The housing is the 172 mm long middle of a servo motor's frame; we need 3,000 a year. Measure from its rear face, on the axis, y up. A stator 88.1 mm across and 70 mm long enters from the rear and ends at z = 132, where it is potted. End pieces plug in with O-ringed spigots 7 mm long: 86 mm at the front, held by M4 screws at (±26, ±44.5), and 89 mm at the rear, held by M5 screws at (±44, ±24.5). Their 4 mm dowels sit at (44, -24.5) in front and (24.5, -44) behind. A terminal box lies on the top at y = 50, across the rear joint, with M4 screws at x = ±17.5, z = 28 and a 10 mm wide lead bundle at x = 5, z = 30. The body must fit a 100 mm square and clear 13 mm screw heads at 45° on a 115 mm circle. It passes 11 N m and most of 130 W.

The outside is the same along the whole length, so an extrusion in 6063-T6 gives it, with only the top land milled for the box, and the alloy conducts heat well. The screw heads reach in to 51 mm from the axis. A 101 mm barrel clears them by 0.5 mm, and four lands 62 mm wide add metal for the end screws and a flat seat for the box.

The bore steps up toward the rear, 86, 88 and 89 mm, so all three seats are cut in one chucking and stay concentric. The 1 mm step at z = 132 stops the stator, and a relief just behind it lets the sheets seat square. The stator has 0.1 mm of interference. The wall at the rear seat is 5.5 mm under the middle of each land. It is thinnest between the M5 threads and the bore: 3.4 mm, and 2.7 mm where the mouth opens.

Both mouths open at about 25° to lead the O-rings in. The rear edge is broken by 0.5 mm, except on the top land, where the box must seal across the joint.

The part in FreeCAD (millimetres):

```python
"""Housing."""

import FreeCAD as App
import Part
from FreeCAD import Vector
from math import radians, sqrt, tan

FRAME = 100
LAND_W, LAND_CHAMFER, BARREL_D, EDGE_R = 62, 2.5, 101, 0.6
FLANGE_T = 10
HOUSING_L = 172
SHIELD_X = -FLANGE_T - HOUSING_L
SEAM = 0.5  # the broken outer edge at the rear face
THREADS = {3: (0.5, 2.5, 3.4), 4: (0.7, 3.3, 4.5), 5: (0.8, 4.2, 5.5), 6: (1, 5, 6.6)}
SPIGOT_D = 86
SHIELD_SPIGOT_D = 89
SHIELD_SCREW_AT = [(x, y) for x in (-44, 44) for y in (-24.5, 24.5)]
COVER_SCREW_AT = [(y, x) for x, y in SHIELD_SCREW_AT]
FLANGE_SCREW_AT = [(x, y) for x in (-26, 26) for y in (-44.5, 44.5)]
BLIND_TAP = {3: (6.5, 8.5), 4: (12.5, 15), 5: (11, 13.5)}  # depths of thread and drill
FRONT_DOWEL_AT, REAR_DOWEL_AT = SHIELD_SCREW_AT[2], COVER_SCREW_AT[1]
DOWEL_D = 4
DOWEL_L = 10
DOWEL_OUT = 4
STATOR_D = 88
RELIEF_W = 2
SHEET_T, SHEETS = 0.5, 140
STACK_L = SHEETS * SHEET_T
STACK_FRONT_X = -50
STACK_X = STACK_FRONT_X - STACK_L
BOX_X = -181
BASE_SCREW_AT = [(x, y) for x in (-27, 27) for y in (-17.5, 17.5)]
FRONT_GROMMET_AT = (29, 5)
LEAD_HOLE_D = 11.5  # passes the 10 mm lead bundle

UP, DOWN = Vector(0, 0, 1), Vector(0, 0, -1)


def bored(contour):
    """What a boring bar takes out inside the contour of points (radius, z), with z rising."""
    parts = []
    for (r0, z0), (r1, z1) in zip(contour, contour[1:]):
        if z0 == z1:
            continue
        if r0 == r1:
            parts.append(Part.makeCylinder(r0, z1 - z0, Vector(0, 0, z0)))
        else:
            parts.append(Part.makeCone(r0, r1, z1 - z0, Vector(0, 0, z0)))
    return parts[0].multiFuse(parts[1:])


def drilled(d, depth, at, way):
    """A hole from the point at that ends in a 140 degree drill point."""
    point = Part.makeCone(d / 2, 0, d / 2 * tan(radians(20)), at + way * depth, way)
    return Part.makeCylinder(d / 2, depth, at, way).fuse(point)


def tapped(size, thread_depth, drill_depth, at, way):
    return drilled(THREADS[size][1], drill_depth, at, way).fuse(Part.makeCylinder(size / 2, thread_depth, at, way))


def seal_mouth(d, face, inward):
    """The 25 degree lead-in of a bore that takes an O-ring."""
    return [(d / 2 + 0.7, face), (d / 2, face + inward * 1.5)]


def frame_outline(grow=0, z=0):
    """Four lands on a barrel, offset by grow; the corner recesses clear the mounting screws."""
    land = FRAME / 2 + grow
    side = LAND_W / 2 + grow
    r = BARREL_D / 2 + grow
    c = FRAME / 2 + LAND_W / 2 - LAND_CHAMFER + grow * sqrt(2)  # x + y along the land chamfer
    root = sqrt(r**2 - side**2)
    quarter = [(land, c - land), (c - side, side), (root, side),
               (r / sqrt(2), r / sqrt(2)),  # middle of the barrel arc
               (side, root), (side, c - side), (c - land, land)]
    quarters = []
    for _ in range(4):
        quarters.append([Vector(x, y, z) for x, y in quarter])
        quarter = [(-y, x) for x, y in quarter]
    edges = []
    for i, p in enumerate(quarters):
        following = quarters[(i + 1) % 4][0]
        edges += [
            Part.LineSegment(p[0], p[1]).toShape(),
            Part.LineSegment(p[1], p[2]).toShape(),
            Part.Arc(p[2], p[3], p[4]).toShape(),
            Part.LineSegment(p[4], p[5]).toShape(),
            Part.LineSegment(p[5], p[6]).toShape(),
            Part.LineSegment(p[6], following).toShape(),
        ]
    return Part.Wire(edges)


def seam_cut():
    """What breaks the outer edge of the rear joint face; the top land stays sharp, since the base gasket crosses it."""
    height = SEAM + 0.2
    box = Part.makeBox(2 * FRAME, 2 * FRAME, height, Vector(-FRAME, FRAME / 2 - LAND_CHAMFER - 2 * FRAME, 0))
    core = Part.makeLoft([frame_outline(-SEAM), frame_outline(height - SEAM, height)], True, True)
    return box.cut(core)


HOUSING_BORE = [*seal_mouth(SHIELD_SPIGOT_D, 0, 1), (SHIELD_SPIGOT_D / 2, STACK_X - SHIELD_X - 4), (STATOR_D / 2, STACK_X - SHIELD_X - 2),
                (STATOR_D / 2, STACK_FRONT_X - SHIELD_X), (SPIGOT_D / 2, STACK_FRONT_X - SHIELD_X),
                *reversed(seal_mouth(SPIGOT_D, HOUSING_L, -1))]
FRONT_LEAD_HOLE = (FRONT_GROMMET_AT[1], BOX_X - SHIELD_X + FRONT_GROMMET_AT[0])
FRONT_BASE_SCREWS = [(y, BOX_X - SHIELD_X + x) for x, y in BASE_SCREW_AT if x > 0]
TOP_WALL = 14  # depth that opens the top land into the bore


def top_land_hole(d, x, z):
    return Part.makeCylinder(d / 2, TOP_WALL, Vector(x, FRAME / 2, z), Vector(0, -1, 0))


housing = Part.Face(frame_outline()).extrude(Vector(0, 0, HOUSING_L))
housing = housing.makeFillet(EDGE_R, [e for e in housing.Edges if abs(e.Length - HOUSING_L) < 1e-6])

housing = housing.cut(bored(HOUSING_BORE))
housing = housing.cut(Part.makeCylinder((STATOR_D + 0.6) / 2, RELIEF_W, Vector(0, 0, STACK_FRONT_X - SHIELD_X - RELIEF_W)))
housing = housing.cut(seam_cut())

holes = [tapped(4, *BLIND_TAP[4], Vector(x, y, HOUSING_L), DOWN) for x, y in FLANGE_SCREW_AT]
holes += [tapped(5, *BLIND_TAP[5], Vector(x, y, 0), UP) for x, y in SHIELD_SCREW_AT]
holes.append(top_land_hole(LEAD_HOLE_D, *FRONT_LEAD_HOLE))
holes += [top_land_hole(4, *at) for at in FRONT_BASE_SCREWS]
for at, way in ((Vector(*REAR_DOWEL_AT, 0), UP), (Vector(*FRONT_DOWEL_AT, HOUSING_L), DOWN)):
    holes.append(drilled(DOWEL_D - 0.2, DOWEL_L - DOWEL_OUT + 1, at, way).fuse(
        Part.makeCylinder(DOWEL_D / 2, DOWEL_L - DOWEL_OUT, at, way)))
for hole in holes:
    housing = housing.cut(hole)

result = housing.removeSplitter()
Part.show(result)
```
